Half of a split yoke for a camera mount. It clamps the pan servo and holds the tilt servo's horn still.

Datum: pan axis, deck, and the pan servo's mid-plane, where the frames meet.

- Pan servo: case 22.6 mm long, 11.8 to 12.6 mm wide by maker, front end 5.9 mm ahead. Tabs up to 32.3 mm long and 2.5 mm thick, upper face 17.6 mm up.
- Base: ring below, 11 mm high.
- Tilt axis: 17.4 mm ahead, 38.6 mm up. The servo's tower ends 14.3 mm out.
- Horn: outer face 18.7 mm out; hub 7 mm across; arm 12.4 mm long, 5.4 tapering to 3.9 mm wide, 2 mm thick, holes at 6.5 and 10.5 mm.
- Opposite frame: 2.66 mm sockets, 1.8 mm deep, round 1.9 mm through-holes, 9.5 mm ahead and 19.9 mm behind, 19.6 mm up.

Stall torque 0.18 N m; 100,000 a year; dry, with knocks.

Servo width varies by 0.8 mm, yet the frames must meet. I make the half seat 6.3 mm deep, for the widest case, and put 0.5 mm crush ribs on its side to grip the narrowest. The tabs lie in a groove, so they need no screws.

The wall stands with its inner face 14.7 mm out, 0.4 mm clear of the tilt servo's tower, and is 1.8 mm thick. A teardrop recess on its outside takes the horn's arm flush. Two screws from the inner side hold it; alone at 10.5 mm, the outer one would take 0.18 / 0.0105 = 17 N, but the inner one shares it.

Spigots of 2.6 mm, 1.5 mm long, enter the opposite frame's sockets. Each has a 1.3 mm pilot, in which a 1.7 mm screw forms its thread, so no nuts are needed.

Everything opens toward the mid-plane or outward. The PA6 moulding therefore needs no slides.

The model, in build123d:

```python
"""Horn frame: x forward from the pan axis, y up from the frame's underside, which is 13 mm above the deck, and z outward from the mid-plane."""

import functools
import math
from build123d import *

DRAFT = 0.6
SLOPE = math.tan(math.radians(DRAFT))
ROOT_R, LEAD_IN = 0.4, 0.3  # where a wall stands on another; on seats, pins and pockets
MARK_D, MARK_DEPTH = 4.4, 0.1  # ejector pin marks
SERVO_L = 22.6
SHAFT_OFFSET = 5.4  # from the middle of the case
SERVO_END = SERVO_L / 2 - SHAFT_OFFSET  # from the shaft to the end that the lead leaves
TAB_Z = 17.2
TAB_T = 2.5
TAB_PITCH = 28
SPLINE_TOP = 30.2
HUB_D = 7
ARM_T = 2
HORN_FLOOR = 1.6
HORN_HOLES = (4.5, 6.5, 8.5, 10.5)
ARM_SCREWS = HORN_HOLES[1::2]
HORN_SCREW_CLEAR = 1.5
HORN_SCREW_BORE = 2.7
HORN_SEAT = 1  # plastic under a horn screw's head
BASE_T = 3
YOKE_Z = 13
CRADLE_L, CRADLE_H, CRADLE_HALF, CRADLE_R = 35, 8.8, 9.6, 1.8
CRADLE_X = -5.2
FRONT, REAR = CRADLE_X + CRADLE_L / 2, CRADLE_X - CRADLE_L / 2
END_BEVEL, END_H, TAIL_Y, KINK_Y = 2.6, 7.6, 8.9, 10.5
SHELF_Y, SHELF_OUT, CREASE_Y = 6.8, 12.4, 11
WALL_IN, WALL_T, INNER_CREASE_Y = 14.7, 1.8, 12
WALL_OUT = WALL_IN + WALL_T
TILT_X, TILT_Y = 17.4, 25.6  # the tilt servo's lower tab passes the pan servo even with a span of 32.3
BOSS_R, CROWN_R, CROWN_L, RAKE, NECK_R = 5, 3.3, 12, 37.6, 1.8
WINDOW_X, WINDOW_Y, WINDOW_TOP, STRUT_W = 7.2, 11.9, 21.3, 5.2
RIB_PITCH, RIB_T, RIB_FOOT = 14.5, 1.4, 3.9
JOIN_PITCH, JOIN_Y = 29.4, 6.6  # the two frame screws, which draw the seam shut
JOIN_PILOT = 1.3
JOIN_DEPTH = 6
SPIGOT_D = 2.6
SPIGOT_H = 1.5
SEAT_L, SEAT_W, GROOVE_L, GROOVE_H, CORED_Z = 23.2, 12.6, 33, TAB_T + 0.2, 7.9
SEAT_X = SERVO_END - SEAT_L / 2  # the servo lies at the seat's front end, whatever its length
SIDE_RIB, END_RIB, TAB_RIB, CRUSH_W, SIDE_RIB_PITCH = 0.5, 0.9, 0.4, 0.8, 18
SPARE_GROOVE_Y, SPARE_GROOVE_H, SPARE_GROOVE_L = 6.4, 1.6, 25.4  # for shorter, thinner tabs
RIM_H, RIM_WALL, RECESS_R, RECESS_TIP_R, HUB_HOLE = 2.2, 0.75, 3.7, 2.2, HUB_D + 0.2
RIM_TOP = WALL_OUT + RIM_H  # the arm horn lies flush with it
SINK_DEPTH = RIM_TOP - ARM_T - HORN_SEAT - WALL_IN  # for the horn screws' heads
FRAME_MARKS = ((9.7, 18), (2.2, 23.6))
PAN_SERVO_Z = BASE_T + HORN_FLOOR + SPLINE_TOP
GROOVE_Y = PAN_SERVO_Z - YOKE_Z - TAB_Z - GROOVE_H / 2  # the yoke lies on the tabs
UP = (Align.CENTER, Align.CENTER, Align.MIN)
DOWN = (Align.CENTER, Align.CENTER, Align.MAX)


def teardrop(big, small, length):
    """A circle at the origin and a smaller one at -length, joined by their tangents."""
    s = (big - small) / length
    c = math.sqrt(1 - s * s)
    with BuildSketch() as outline:
        with BuildLine():
            head = ThreePointArc((-big * s, -big * c), (big, 0), (-big * s, big * c))
            tail = ThreePointArc((-length - small * s, small * c), (-length - small, 0), (-length - small * s, -small * c))
            Line(head @ 1, tail @ 0)
            Line(tail @ 1, head @ 0)
        make_face()
    return outline.sketch


def disc(d):
    with BuildSketch() as outline:
        Circle(d / 2)
    return outline.sketch


def sunk(outline, top, depth):
    """A pocket with draft: the outline is its mouth at the height top."""
    with BuildPart() as pocket:
        extrude(outline, amount=depth, taper=DRAFT)
        mirror(about=Plane.XY.offset(top / 2), mode=Mode.REPLACE)
    return pocket.part


def prism(plane, points, reach):
    """A polygon on a plane, drawn out by reach to both sides."""
    with BuildPart() as bar:
        with BuildSketch(plane):
            Polygon(*points, align=None)
        extrude(amount=reach, both=True)
    return bar.part


def corner(outline, x, y):
    return outline.vertices().sort_by_distance((x, y, 0))[0]


def rake_x(y, inset=0.0):
    """Where the frame's raked rear edge, or a line inset from it, passes the height y."""
    a = math.radians(RAKE)
    return TILT_X - CROWN_L - (CROWN_R - inset - (y - TILT_Y) * math.cos(a)) / math.sin(a)


@functools.cache
def yoke_room():
    """The open space above the cradle and inside the wall."""
    flat, far = CRADLE_L / 2 - END_BEVEL, 2 * CRADLE_L
    low = 2 * END_H - CRADLE_H
    floor = [(-far, low), (-flat - 2 * END_BEVEL, low), (-flat, CRADLE_H), (flat, CRADLE_H), (flat + 2 * END_BEVEL, low), (far, low)]
    with BuildPart() as room:
        with BuildSketch():
            with Locations((CRADLE_X, 0)):
                Polygon(*floor, (far, far), (-far, far), align=None)
        extrude(amount=WALL_OUT, taper=DRAFT)
        add(prism(Plane.YZ, [(0, 0), (far, 0), (far, WALL_IN), (INNER_CREASE_Y, WALL_IN), (0, WALL_IN - INNER_CREASE_Y)], 2 * far), mode=Mode.INTERSECT)
    return room.part


def crush_rib(x, y, toward, high):
    """A sharp rib on a wall of the seat. It rises from nothing at the seam to its height at the seat's floor."""
    with BuildPart() as rib:
        for z, rise in ((0, -0.1), (SEAT_W / 2, high)):
            with BuildSketch(Plane((x, y, z), x_dir=toward, z_dir=(0, 0, 1))):
                Polygon((rise, 0), (rise - 2 * high, CRUSH_W), (rise - 2 * high, -CRUSH_W), align=None)
        loft()
    return rib.part


@functools.cache
def servo_seat():
    """Half of the window for the pan servo, with its crush ribs, and two grooves that run on along the side."""
    depth = SEAT_W / 2
    with BuildPart() as seat:
        with BuildSketch():
            with Locations((SEAT_X, CRADLE_H / 2)):
                Rectangle(SEAT_L + 2 * depth * SLOPE, CRADLE_H + 4)
            with Locations((-SHAFT_OFFSET, GROOVE_Y)):
                Rectangle(GROOVE_L, GROOVE_H + 2 * depth * SLOPE)
            with Locations((CRADLE_X, SPARE_GROOVE_Y)):
                Rectangle(SPARE_GROOVE_L, SPARE_GROOVE_H)
        extrude(amount=depth, taper=DRAFT)
        # ribs on the side, near the case's stiff corners and above the tabs, in line with the frame screws; on the rear wall; and under both tabs
        for side in (1, -1):
            x = SEAT_X + side * SIDE_RIB_PITCH / 2
            add(prism(Plane.XZ.offset(-GROOVE_Y - CRADLE_H), [(x, depth - SIDE_RIB), (x + CRUSH_W / 2, depth), (x - CRUSH_W / 2, depth)], CRADLE_H), mode=Mode.SUBTRACT)
            add(crush_rib(-SHAFT_OFFSET + side * TAB_PITCH / 2, GROOVE_Y - GROOVE_H / 2, (0, 1, 0), TAB_RIB), mode=Mode.SUBTRACT)
        for y in ((GROOVE_Y - GROOVE_H / 2) / 2, (SPARE_GROOVE_Y + SPARE_GROOVE_H / 2 + CRADLE_H) / 2):
            add(crush_rib(SEAT_X - SEAT_L / 2, y, (1, 0, 0), END_RIB), mode=Mode.SUBTRACT)
        with BuildSketch(Plane.XY.offset(depth - SIDE_RIB)):
            for y, high in ((GROOVE_Y, GROOVE_H), (SPARE_GROOVE_Y, SPARE_GROOVE_H - 2 * depth * SLOPE)):
                with Locations((SEAT_X, y)):
                    Rectangle(SEAT_L, high)
        extrude(amount=CORED_Z - depth + SIDE_RIB, taper=DRAFT)
        with BuildSketch():  # lead-in
            with Locations((SEAT_X, CRADLE_H / 2)):
                Rectangle(SEAT_L + 2 * (depth * SLOPE + LEAD_IN), CRADLE_H + 4)
        extrude(amount=2 * LEAD_IN, taper=45)
    return seat.part


def join_places(z=0):
    return [(CRADLE_X + side * JOIN_PITCH / 2, JOIN_Y, z) for side in (1, -1)]


def yoke_hollows():
    """What both frames lose from their inner side."""
    with BuildPart() as hollows:
        add(yoke_room())
        add(servo_seat())
        with Locations(*[(x, y, WALL_IN) for x, y in FRAME_MARKS]):
            Cylinder(MARK_D / 2, MARK_DEPTH, align=UP)
    return hollows.part


@functools.cache
def half_yoke():
    """The outside that both frames share: half a cradle, a shelf on two ribs, and the wall with its window."""
    neck = TILT_Y - BOSS_R
    crown = TILT_Y + CROWN_R * math.cos(math.radians(RAKE))
    with BuildPart() as frame:
        with BuildSketch() as side:
            Polygon((REAR, 0), (FRONT, 0), (FRONT, neck), (TILT_X, neck), (TILT_X, TILT_Y), (rake_x(crown), crown), (rake_x(KINK_Y), KINK_Y), (REAR, TAIL_Y), align=None)
            with Locations((TILT_X, TILT_Y)):
                add(teardrop(BOSS_R, CROWN_R, CROWN_L))
            fillet(side.vertices().group_by(Axis.Y)[0], CRADLE_R)
            fillet(corner(side, FRONT, neck), NECK_R)
        extrude(amount=WALL_OUT, taper=DRAFT)
        fillet(frame.edges().group_by(Axis.Z)[-1], 0.4)
        # the wall steps out from the cradle over a shelf and a slope
        add(prism(Plane.YZ, [(-1, CRADLE_HALF), (SHELF_Y, CRADLE_HALF), (SHELF_Y + 0.1, SHELF_OUT), (CREASE_Y, WALL_OUT), (CREASE_Y, WALL_OUT + 1), (-1, WALL_OUT + 1)], CRADLE_L), mode=Mode.SUBTRACT)
        fillet(frame.edges().sort_by_distance((CRADLE_X, SHELF_Y, CRADLE_HALF))[0], ROOT_R)
        for x in (CRADLE_X - RIB_PITCH / 2, CRADLE_X + RIB_PITCH / 2):
            add(prism(Plane.YZ.offset(x), [(RIB_FOOT, CRADLE_HALF), (SHELF_Y + 0.1, CRADLE_HALF), (SHELF_Y + 0.1, SHELF_OUT)], RIB_T / 2))
        with BuildSketch(mode=Mode.PRIVATE) as window:
            tip = rake_x(WINDOW_Y, STRUT_W), WINDOW_Y
            Polygon(tip, (WINDOW_X, WINDOW_Y), (WINDOW_X, WINDOW_TOP), (rake_x(WINDOW_TOP, STRUT_W), WINDOW_TOP), align=None)
            fillet(window.vertices(), 1.2)
        add(sunk(window.sketch, WALL_OUT, WALL_T), mode=Mode.SUBTRACT)
        fillet(frame.faces().sort_by(Axis.Z)[-1].inner_wires()[0].edges(), 0.3)
    return frame.part


def spigots():
    with BuildPart() as pegs:
        with Locations(*join_places()):
            Cone(SPIGOT_D / 2 - SPIGOT_H * SLOPE, SPIGOT_D / 2, SPIGOT_H, align=DOWN)
        chamfer(pegs.edges().group_by(Axis.Z)[0], LEAD_IN)
    return pegs.part


def horn_frame_outside():
    with BuildPart() as frame:
        add(half_yoke())
        add(spigots())
        # rim and recess for the arm horn, and the hole for its hub
        with BuildSketch(Plane.XY.offset(WALL_OUT)):
            with Locations((TILT_X, TILT_Y)):
                add(teardrop(RECESS_R + RIM_WALL, RECESS_TIP_R + RIM_WALL, CROWN_L))
        extrude(amount=RIM_H, taper=DRAFT)
        with Locations((TILT_X, TILT_Y)):
            add(sunk(teardrop(RECESS_R, RECESS_TIP_R, CROWN_L), RIM_TOP, ARM_T), mode=Mode.SUBTRACT)
            add(sunk(disc(HUB_HOLE), RIM_TOP - ARM_T, RIM_TOP - ARM_T - WALL_IN), mode=Mode.SUBTRACT)
        chamfer(frame.edges().group_by(Axis.Z)[-1], 0.15)
        with Locations(*[(TILT_X - r, TILT_Y, WALL_OUT) for r in ARM_SCREWS]):
            Hole(HORN_SCREW_CLEAR / 2, depth=WALL_T)
    return frame.part


def horn_frame_inside():
    with BuildPart() as hollows:
        add(yoke_hollows())
        # pilots for the frame screws, through the spigots
        deep = SPIGOT_H + JOIN_DEPTH
        with Locations(*join_places(-SPIGOT_H)):
            Cone(JOIN_PILOT / 2 + SLOPE * deep / 2, JOIN_PILOT / 2 - SLOPE * deep / 2, deep, align=UP)
        # sinks for the horn screws' heads
        with Locations(*[(TILT_X - r, TILT_Y, WALL_IN) for r in ARM_SCREWS]):
            Cone(HORN_SCREW_BORE / 2 + 0.05, HORN_SCREW_BORE / 2, SINK_DEPTH, align=UP)
    return hollows.part


with BuildPart() as frame:
    add(horn_frame_outside())
    add(horn_frame_inside(), mode=Mode.SUBTRACT)

result = frame.part
```
